- Finger nut that closes the clamp on a compass's needle or lead; two per compass, 400,000 a year.
- It runs on an M2 × 0.4 screw that stands 3.2 mm out of the clamp's flat front face and should not show beyond the nut.
- It has to be tightened and loosened without a tool, with about 0.1 N m from the fingers.
- When the compass is closed, the two nuts lie side by side with their axes 8.9 mm apart, and they must not touch.
- The painted face below should not be scraped by the gripping edge.
- Room in front: about 6 mm above the clamp's face, level with the compass's tallest piece.
- Bright finish, for indoor handling.

Fingers want the largest rim, and the closed compass limits it: with axes 8.9 mm apart I stop at 8.2 mm, which leaves 0.7 mm between the two nuts.

It is turned from brass bar, with a straight knurl, then nickel plated. Brass machines quickly and runs well on a steel screw.

The height is 3.2 mm, the same as the screw's projection, so the end comes flush. That gives eight full turns of M2 thread.

The nut bears on a boss 4.4 mm across and 1 mm high. The knurled rim therefore stays 1 mm off the paint, and fingertips can get round it. The outer edge has a 0.8 mm bevel; the rim's inner edge is chamfered by 0.3 mm.

The part in CadQuery (millimetres):

```python
"""Tip nut."""

from math import pi
import cadquery as cq

KNURL_PITCH = 0.7
KNURL_DEPTH = 0.2
RIM_CHAMFER = 0.3
SCREW_D = 2
TIP_NUT_D = 8.2
TIP_NUT_BEVEL = 0.8
THUMB_H = 3.2
BOSS_D, BOSS_H = 4.4, 1


def knurl(d, length):
    """The grooves of a straight knurl."""
    return (
        cq.Workplane("XY")
        .polarArray(d / 2, 0, 360, round(pi * d / KNURL_PITCH))
        .polygon(4, 2 * KNURL_DEPTH)
        .extrude(length, both=True)
    )


d = TIP_NUT_D
bevel = TIP_NUT_BEVEL

r = d / 2
nut = (
    cq.Workplane("XZ")
    .polyline([
        (0, 0),
        (BOSS_D / 2, 0),
        (BOSS_D / 2, BOSS_H),
        (r - RIM_CHAMFER, BOSS_H),
        (r, BOSS_H + RIM_CHAMFER),
        (r, THUMB_H - RIM_CHAMFER),
        (r - bevel, THUMB_H),
        (0, THUMB_H),
    ])
    .close()
    .revolve(360, (0, 0, 0), (0, 1, 0))
    .faces("<Z")
    .workplane()
    .hole(SCREW_D)
    .cut(knurl(d, THUMB_H))
)

result = nut
```
